A hose box sits on a robot's forearm, but well to the left of it. Design the piece that carries the box from the arm's narrow top.

Datum: the forearm's axis at the elbow; x forward, y left, z up.

- The arm has two pads at z = 218, which end at y = ±62 and are 40 mm wide there, with M10 threads at x = −166 and 208, y = ±40. The same screws go through the box's 3 mm floor above.
- The box's rear wall is held from below by two M6 screws at x = −309, y = 88 and 224.
- Box and hose weigh about 20 kg, centred near y = 156. Allow five times that for fast moves.
- Below hang: an arm for two hose clamps, on M8 at (250, −30) and (285, 10); a cable clamp, on M8 at (235, 117) and (235, 233); a cable tie mount, on M6 at (−134, 150).
- A motor below leaves 82 mm under the pads.
- 1,000 a year.

The box's weight hangs about 94 mm outside the pads' edge, and clamps need threads underneath. One flat plate does both. I cut it by laser from 8 mm 5052, then drill and tap it in a jig.

At the pads' edge, 20 kg makes 18 N m, or 92 N m in a fast move. There the plate has 367 mm of width beside its window, so the mean stress is 92,000/(367 × 8²/6) = 24 MPa. But only the two pads hold the plate, each 40 mm wide at that edge. If the strips over them took it all, they would see 92,000/(2 × 40 × 8²/6) = 108 MPa, still well under the 190 or so at which 5052-H32 yields. A 3 mm plate of the same outline, even without the window, would see a mean of about 95, up to some 770 over the pads, and bend at least ten times as far.

Eight millimetres also gives the M8 screws one diameter of thread, so no nuts are needed where a spanner can't reach. The plate runs back to x = −342, to take the rear wall's screws, and has a slanted corner. A window of 280 x 170 mm, with 40 mm corners, saves 1 kg on the forearm. The plate is powder coated.

CAD program (build123d, mm):

```python
"""Box carrier. Its underside is z = 0 here, and lies on the arm's pads at the brief's z = 218; x and y are the brief's."""

import math
from typing import NamedTuple
from build123d import *

X, Y, Z = Vector(1, 0, 0), Vector(0, 1, 0), Vector(0, 0, 1)
STOCK = 4  # left on a cast face that is machined
LEAD_IN, EDGE_BREAK = 0.8, 0.3
PITCH = {3: 0.5, 4: 0.7, 5: 0.8, 6: 1, 8: 1.25, 10: 1.5, 12: 1.75, 16: 2, 20: 2.5, 24: 3}
CLEAR = {3: 3.4, 4: 4.5, 5: 5.5, 6: 6.6, 8: 9, 10: 11, 12: 13.5, 16: 17.5, 24: 26}
CENTRE = ((0, 0),)
ARM_PADS = (-166, 208)
ARM_PAD_Y = 40
BOX_PLAN = ((-320, 60), (-156, -78), (402, -78), (430, -50), (430, 362), (402, 390), (-156, 390), (-320, 252))
CARRIER_T = 8
OUTLET_Y = 10
INLET_Y = 302


def on(origin, normal):
    """A work plane that looks along normal."""
    normal = Vector(normal)
    return Plane(origin, Y if abs(normal.X) > 0.5 else X, normal)


def level(z, x=0, y=0):
    return on((x, y, z), Z)


def polar(r, angle):
    return (r * math.cos(math.radians(angle)), r * math.sin(math.radians(angle)))


def swung(points, angle):
    c, s = polar(1, angle)
    return [(x * c - y * s, x * s + y * c) for x, y in points]


def outline(points, radius=0):
    """A closed polygon; a point's third number, or radius, rounds its corner."""
    with BuildSketch() as sketch:
        Polygon(*[p[:2] for p in points], align=None)
        for p in points:
            if r := p[2] if len(p) > 2 else radius:
                fillet(sketch.vertices().sort_by_distance((p[0], p[1], 0))[0], r)
    return sketch.sketch


def oblong(length, width, radius=0, at=(0, 0)):
    x, y = at
    return outline([(x + i * length / 2, y + j * width / 2) for i, j in ((-1, -1), (1, -1), (1, 1), (-1, 1))], radius)


def slot_outline(path, width):
    with BuildSketch() as sketch:
        for a, b in zip(path, path[1:]):
            run = Vector(b) - Vector(a)
            with Locations(Vector(a) + run / 2):
                SlotCenterToCenter(run.length, width, rotation=math.degrees(math.atan2(run.Y, run.X)))
    return sketch.sketch


def prism(sketch, plane, height, mode=Mode.ADD):
    extrude(plane * sketch, height, dir=plane.z_dir, mode=mode)


def spun(profile, plane=Plane.XY, mode=Mode.ADD):
    """Revolves a profile of (radius, height) about the plane's normal."""
    revolve(plane.location * (Plane.XZ * outline(profile)), Axis(plane.origin, plane.z_dir), mode=mode)


def drum(d, z0, z1, plane=Plane.XY, mode=Mode.ADD, bore=0):
    spun([(bore / 2, z0), (d / 2, z0), (d / 2, z1), (bore / 2, z1)], plane, mode)


class Cut(NamedTuple):
    """A machined feature at points of a plane: from rise over the plane to depth under it."""
    kind: str
    plane: Plane
    points: tuple
    d: float
    depth: float
    rise: float = 0
    inner: float = 0  # what is open before the cut
    pitch: float = 0

    @property
    def core_d(self):
        return round(self.d - self.pitch + 0.01, 1)

    @property
    def core_depth(self):
        return self.depth + 3 * self.pitch


def tapped(plane, points, d, depth, pitch=0, rise=0):
    return Cut("tap", plane, points, d, depth, rise, 0, pitch or PITCH[d])


def cutter(cut):
    """What one feature takes away, about its plane's origin."""
    r, top, floor = cut.d / 2, cut.rise, -cut.depth
    point = lambda radius, z: [(radius, z), (0, z - radius / math.tan(math.radians(59)))]
    with BuildPart() as tool:
        if cut.kind in ("slot", "skim"):
            prism(slot_outline(cut.points, cut.d), level(floor), top - floor)
        elif cut.kind == "vee":
            (a, b), half = map(Vector, cut.points), top - floor
            prism(outline([(0, floor), (half, top), (-half, top)]), Plane(a, Z.cross(b - a), b - a), (b - a).length)
            for tip in (a, b):
                spun([(0, floor), (half, top), (0, top)], Plane(tip, Z.cross(b - a), Z))
        elif cut.kind in ("drill", "jig"):
            spun([(0, top), (r, top), *point(r, floor)])
        elif cut.kind == "tap":
            spun([(0, top), (r, top), (r, floor), (cut.core_d / 2, floor), *point(cut.core_d / 2, -cut.core_depth)])
        elif cut.kind == "ream":
            spun([(0, top), (r, top), (r, floor), (r - 0.1, floor), *point(r - 0.1, floor - 2)])
        elif cut.kind == "rim":
            drum(cut.d + 40, floor, top + STOCK + 1, bore=cut.d)
        elif cut.kind == "seat":
            spun([(0, 0), (r + LEAD_IN, 0), (r, -LEAD_IN), (r, floor), (0, floor)])
        else:
            drum(cut.d, floor, top)
    return tool.part


def machine(cuts):
    """Takes the features from the part that is being built."""
    tools = []
    for cut in cuts:
        tool = cutter(cut)
        tools += [tool.moved(cut.plane.location * Pos(*p)) for p in (CENTRE if cut.kind in ("slot", "skim", "vee") else cut.points)]
    if tools:
        add(tools, mode=Mode.SUBTRACT)


class Panel(NamedTuple):
    """A flat of sheet metal: its outline, anticlockwise; holes (x, y, d) or windows (x, y, length, width, radius);
    flaps (number of the edge, angle, Panel), each with x along its edge and y away from the bend; cut-outs of any other shape."""
    points: list
    holes: list = ()
    flaps: list = ()
    cutouts: list = ()

    def edge(self, k):
        """The frame of the flap on edge k, and the edge's length."""
        a, b = Vector(self.points[k][:2]), Vector(self.points[(k + 1) % len(self.points)][:2])
        return Plane(b, a - b, Z).location, (a - b).length


def panel_face(panel):
    with BuildSketch() as flat:
        add(outline(panel.points))
        for x, y, *size in panel.holes:
            with Locations((x, y)):
                Circle(size[0] / 2, mode=Mode.SUBTRACT) if len(size) == 1 else RectangleRounded(*size, mode=Mode.SUBTRACT)
        for cutout in panel.cutouts:
            add(cutout, mode=Mode.SUBTRACT)
    return flat.sketch


def flat_part(panel, t, edge_break, hinged):
    """The outline and the windows are broken on both sides, but not the edges where a bend joins."""
    bends = [(frame * Pos(length / 2, 0)).position for frame, length in (panel.edge(k) for k, *_ in panel.flaps)]
    joins = lambda p: hinged and abs(p.Y) < 0.01 or any(math.hypot(p.X - bend.X, p.Y - bend.Y) < 0.01 for bend in bends)
    with BuildPart(mode=Mode.PRIVATE) as flat:
        prism(panel_face(panel), Plane.XY, t)
        below, *_, above = flat.edges().group_by(Axis.Z)
        if edge_break:
            chamfer([edge for edge in below + above if not (edge.is_closed or joins(edge @ 0.5))], edge_break)
    return flat.part


def fold(panel, t, edge_break, place, hinged=False):
    add(place * flat_part(panel, t, edge_break, hinged))
    for k, angle, child in panel.flaps:
        frame, length = panel.edge(k)
        centre = place * frame * Pos(0, 0, 2 * t)
        revolve(place * frame * (Plane.XZ * oblong(length, t, 0, (length / 2, t / 2))), centre.x_axis, angle)
        fold(child, t, edge_break, centre * Rot(angle, 0, 0) * Pos(0, 0, -2 * t), True)


def holes(points, d):
    return [(x, y, d) for x, y in points]


CLAMP_HOLES = ((-58, 0), (58, 0))


def clamp_points(x, y, turn):
    return [(x + u, y + v) for u, v in swung(CLAMP_HOLES, turn)]


BOX_MID = (OUTLET_Y + INLET_Y) / 2
PAD_SCREWS = [(x, s * ARM_PAD_Y) for x in ARM_PADS for s in (1, -1)]
REAR_WALL_X = BOX_PLAN[0][0] + 11
REAR_WALL_SCREWS = [(REAR_WALL_X, BOX_MID + y) for y in (-68, 68)]
STRAP_SCREWS = ((250, -30), (285, 10))
CARRIER = Panel([(x, y, 8) for x, y in ((-342, 46), (-190, -62), (305, -62), (305, 266), (-342, 266))],
                [*holes(PAD_SCREWS, CLEAR[10]), *holes(REAR_WALL_SCREWS, CLEAR[6]), (20, 130, 280, 170, 40)])
CARRIER_CLAMP, TIE_MOUNT = (235, 175, 90), (-134, 150)
CARRIER_CUTS = [tapped(level(CARRIER_T), [*STRAP_SCREWS, *clamp_points(*CARRIER_CLAMP)], 8, CARRIER_T + 3), tapped(level(CARRIER_T), [TIE_MOUNT], 6, CARRIER_T + 3)]
panel = CARRIER
t = CARRIER_T
cuts = CARRIER_CUTS
edge_break = EDGE_BREAK

with BuildPart() as piece:
    fold(panel, t, edge_break, Location())
    machine(cuts)

result = piece.part
```
